- Holds the switch that stops a heater lift once the heater touches its flask.
- Datum: underside of the heater plate, on the lead screw's axis; z up, mm.
- The plate has M4 threads at (−35, 55) and (−15, 55).
- The switch is M8 × 1, 45 long, with two lock nuts 13 across and 4 thick. Its axis runs along y at x −25, z −33. Its face must be set to y 22.8, 0.8 from the edge of a steel part.
- A grommet in the plate begins at y 70. Gears turn at z −56.
- Load: the pull of a 3 mm lead, up to 5 N. The switch may move by less than 0.1.
- Up to 70 °C, with possible oil drips.
- 60 a year.

A simple angle links the two threads to the switch. It is 1.5 mm 304 steel, cut by laser and folded once, and it stays bare in the oily warmth.

The flange lies under the plate from y 40 to 62, clear of the grommet. The leg hangs from its front edge to z −42, clear of the gears. That is 9 mm below the switch's axis, enough for the whole lock nut to seat. The hole is 8.4 mm. With a nut on each side of the leg, the switch can be screwed to its 0.8 mm gap and locked.

The width is 32 mm, so the two 4.5 mm screw holes, 20 mm apart, keep 3.75 mm of metal outside them. It also makes the leg stiff: 5 N at 33 mm bends it by 5 × 33³ / (3 × 193,000 × 9) ≈ 0.03 mm, and the flange adds about 0.04.

The model, in build123d:

```python
"""Contact bracket. Hangs under the heater plate (the carrier), whose underside is z = 136 here; x and y are as in the brief.

The steel part (the yoke) lifts the plate through springs. The switch sees its edge until the springs give, so a broken lead stops the lift too.
"""

import math
from build123d import *

Y = Vector(0, 1, 0)
Z = Vector(0, 0, 1)
SIDES = (-1, 1)
CLEAR = {3: 3.4, 4: 4.5, 5: 5.5, 6: 6.6, 10: 11}
T = 1.5
TRIP = 2
DECK_Z = 53
HOUSING_L = 38
COLLAR_L = 10
CARRIER_Z = 136
YOKE = (124, 44)
YOKE_Z = DECK_Z + HOUSING_L + COLLAR_L
CONTACT_AT, CONTACT_LEG, CONTACT_W = (-25, YOKE[1] / 2 + 0.8, YOKE_Z + TRIP), 40, 32  # the switch's face, at the yoke's rear edge
CONTACT_SCREWS = [(CONTACT_AT[0] + 10 * s, CONTACT_LEG + 15) for s in SIDES]


def at(point, way=Z, x=None):
    return Location(Plane(point, x_dir=x, z_dir=way))


LOW = (Align.CENTER, Align.CENTER, Align.MIN)
CUT = Mode.SUBTRACT


def drill(points, way, d, depth):
    with Locations(*[at(p, way) for p in points]):
        Cylinder(d / 2, depth, align=LOW, mode=CUT)


def outline(points, close=False, size=2):
    """Lines through points; a value after a point's coordinates rounds that corner."""
    spots, edges, count = [Vector(p[:size]) for p in points], [], len(points)
    turns = []
    for k, p in enumerate(spots):
        if len(points[k]) == size:
            turns.append((p, None, p))
            continue
        back, on = (spots[k - 1] - p).normalized(), (spots[(k + 1) % count] - p).normalized()
        half, r = math.radians(back.get_angle(on)) / 2, points[k][size]
        turns.append((p + back * (r / math.tan(half)), p + (back + on).normalized() * (r / math.sin(half) - r), p + on * (r / math.tan(half))))
    for k, (start, crown, end) in enumerate(turns):
        if crown is not None:
            edges.append(Edge.make_three_point_arc(start, crown, end))
        if (close or k + 1 < count) and (turns[(k + 1) % count][0] - end).length > 1e-6:
            edges.append(Edge.make_line(end, turns[(k + 1) % count][0]))
    return Wire(edges)


def prism(plane, points, height, mode=Mode.ADD):
    extrude(plane * Face(outline(points, close=True)), height, dir=plane.z_dir, mode=mode)


def beside(points, distance):
    """The line through points, moved to its left, with its corners' radii."""
    spots, moved = [Vector(p[:2]) for p in points], []
    ways = [(b - a).normalized() for a, b in zip(spots, spots[1:])]
    for k, p in enumerate(spots):
        come, go = ways[max(k - 1, 0)], ways[min(k, len(ways) - 1)]
        q = p + Z.cross(come + go) * (distance / (1 + come.dot(go)))
        moved.append((q.X, q.Y, *[r - math.copysign(1, come.cross(go).Z) * distance for r in points[k][2:]]))
    return moved


def strip(plane, points, t, width):
    """Sheet bent along its middle line, to an inside radius of one thickness where no other is given."""
    line = [points[0], *[(*p, 1.5 * t)[:3] for p in points[1:-1]], points[-1]]
    prism(plane, beside(line, t / 2) + beside(line, -t / 2)[::-1], width)


x, _, z = CONTACT_AT
with BuildPart() as bracket:
    strip(Plane.YZ.offset(x - CONTACT_W / 2), [(CONTACT_LEG + 22, CARRIER_Z - T / 2), (CONTACT_LEG + T / 2, CARRIER_Z - T / 2), (CONTACT_LEG + T / 2, z - 9)], T, CONTACT_W)
    drill([(*p, CARRIER_Z) for p in CONTACT_SCREWS], -Z, CLEAR[4], T)
    drill([(x, CONTACT_LEG, z)], Y, 8.4, T)

result = bracket.part
```
